A pinion is wanted to carry torque from a floating carrier to three planets, for a reduction of 5:1 in a fixed ring of 108 teeth. Measured from its front end, the planets lie from 0 to 10.4 mm, with 40 teeth, module 0.4, 20°, profile shift -0.05, and axes 13.5 mm off centre. A loose disc with a 12.5 mm bore surrounds it at 12 to 12.3 mm. The carrier is 4 mm thick and starts at 12.5 mm; its hole has 27 involute grooves of the same module, 11.16 mm across their bottoms and 10.4 mm across the lands. Nothing may stand out behind the carrier. Torque reaches 9.6 N·m in a stall, either way, in grease. Production is 20,000 a year.

For 5:1 in a 108-tooth ring the sun has 108 / 4 = 27 teeth. The carrier's grooves have the same pitch, so I hob one set of teeth over the full 16.3 mm and let its rear end serve as the spline. No separate spline has to be cut or lined up.

Unshifted gears would sit 13.4 mm apart. A shift of +0.3, with the planets' -0.05, brings them to 13.5 mm. The tips are then 11.84 mm across and pass through the disc.

Over the last 3.8 mm the teeth are reduced to 11.2 mm and ground. They press into the carrier on that diameter with 0.04 mm of interference, which centres the sun, while the tooth flanks carry the torque. The end stays 0.2 mm inside the carrier.

A stall puts 9.6 / (3 × 0.0054) = 593 N on each mesh, so the part is 16MnCr5, case-hardened. The front tips are chamfered by 0.5 mm to enter the planets.

CAD program (CadQuery, mm):

```python
"""Second sun."""

import math
import cadquery as cq

LEAD = 0.3
PILOT_H = 2.5
JOURNAL_D = 17
SEAL_D = 35
SEAL_W = 5
FIXED_BEARING = dict(bore=JOURNAL_D, inner=22.8, outer=SEAL_D, width=10, ball=4.8)  # 6003
FLOATING_BEARING = dict(bore=JOURNAL_D, inner=21.2, outer=30, width=7, ball=3.5)  # 6903
BORE_CLIP_T = 1.5
SPACER_L = 4
BORE_CLIP_X = SEAL_W - PILOT_H
BEARING_1_X = BORE_CLIP_X + BORE_CLIP_T
SPACER_X = BEARING_1_X + FIXED_BEARING["width"]
BEARING_2_X = SPACER_X + SPACER_L
SHOULDER_X = BEARING_2_X + FLOATING_BEARING["width"]
SHOULDER_H = 0.3
MODULE, PRESSURE_ANGLE, BACKLASH = 0.4, 20, 0.03
SUN_2, PLANET_2 = dict(teeth=27, shift=0.3), dict(teeth=40, shift=-0.05, width=10.4, bore=12)
SUN_LEAD = 0.5
PIN_HEAD_H = 1
PLANET_PLAY = 0.1
SUNK = 0.2  # pins and second sun end so far short of a carrier's far face
WASHER_T = 0.3
DISC_T = 0.3
FLOAT = 0.2  # in each of three gaps along the gear train; 0.2 to 1.4 in all at the limits of size, so it needs no shim
CARRIER_2_T = 6
CARRIER_2_X = SHOULDER_X + SHOULDER_H
CARRIER_1_T = 4
SPLINE_D = 11.2
RACE_2_L = PLANET_2["width"] + 2 * WASHER_T + PLANET_PLAY
CARRIER_2_END = CARRIER_2_X + CARRIER_2_T
PLANET_2_X = CARRIER_2_END + WASHER_T
DISC_1_X = CARRIER_2_END + RACE_2_L + PIN_HEAD_H + FLOAT
CARRIER_1_X = DISC_1_X + DISC_T + FLOAT
SUN_2_L = CARRIER_1_X - PLANET_2_X


def polar(r, angle):
    return r * math.cos(math.radians(angle)), r * math.sin(math.radians(angle))


def spigot(diameter, z0, z1):
    """The turned outline of a spigot that stands from z0 to z1, from its end to its root."""
    r, way = diameter / 2, math.copysign(1, z1 - z0)
    return [(r - LEAD, z1), (r, z1 - way * LEAD), (r, z0)]


def tip_radius(gear):
    return MODULE * (gear["teeth"] / 2 + 1 + gear["shift"])


def root_radius(gear):
    return MODULE * (gear["teeth"] / 2 - 1.25 + gear["shift"])


def flank(gear, thinning, inner, outer, steps=4):
    """Points (radius, degrees from the tooth's middle) up one flank."""
    alpha = math.radians(PRESSURE_ANGLE)
    pitch = MODULE * gear["teeth"] / 2
    base = pitch * math.cos(alpha)
    thickness = MODULE * (math.pi / 2 + 2 * gear["shift"] * math.tan(alpha)) - thinning
    involute = lambda a: math.tan(a) - a
    radii = [inner + (outer - inner) * k / steps for k in range(steps + 1)]
    return [(r, math.degrees(thickness / 2 / pitch + involute(alpha) - involute(math.acos(min(base / r, 1))))) for r in radii]


def toothed(gear, side):
    """The outline of a wheel whose teeth have that flank, one tooth on +x."""
    (root, foot), (tip, land), pitch = side[0], side[-1], 360 / gear["teeth"]
    wheel = cq.Workplane("XY").moveTo(*polar(root, -foot))
    for middle in [k * pitch for k in range(gear["teeth"])]:
        wheel = (
            wheel
            .spline([polar(r, middle - a) for r, a in side[1:]], includeCurrent=True)
            .threePointArc(polar(tip, middle), polar(tip, middle + land))
            .spline([polar(r, middle + a) for r, a in side[-2::-1]], includeCurrent=True)
            .threePointArc(polar(root, middle + pitch / 2), polar(root, middle + pitch - foot))
        )
    return wheel.close()


SUN_2_OUTLINE = [
    (tip_radius(SUN_2) - SUN_LEAD, 0), (tip_radius(SUN_2), SUN_LEAD), (tip_radius(SUN_2), SUN_2_L),
    *spigot(SPLINE_D, SUN_2_L, SUN_2_L + CARRIER_1_T - SUNK)[::-1]]

length = SUN_2_OUTLINE[-1][1]
blank = (
    cq.Workplane("XZ")
    .polyline([(0, 0), *SUN_2_OUTLINE, (0, length)])
    .close()
    .revolve(360, (0, 0), (0, 1))
)
side = flank(SUN_2, BACKLASH, root_radius(SUN_2), tip_radius(SUN_2) + MODULE / 4)
result = toothed(SUN_2, side).extrude(length).intersect(blank)
```
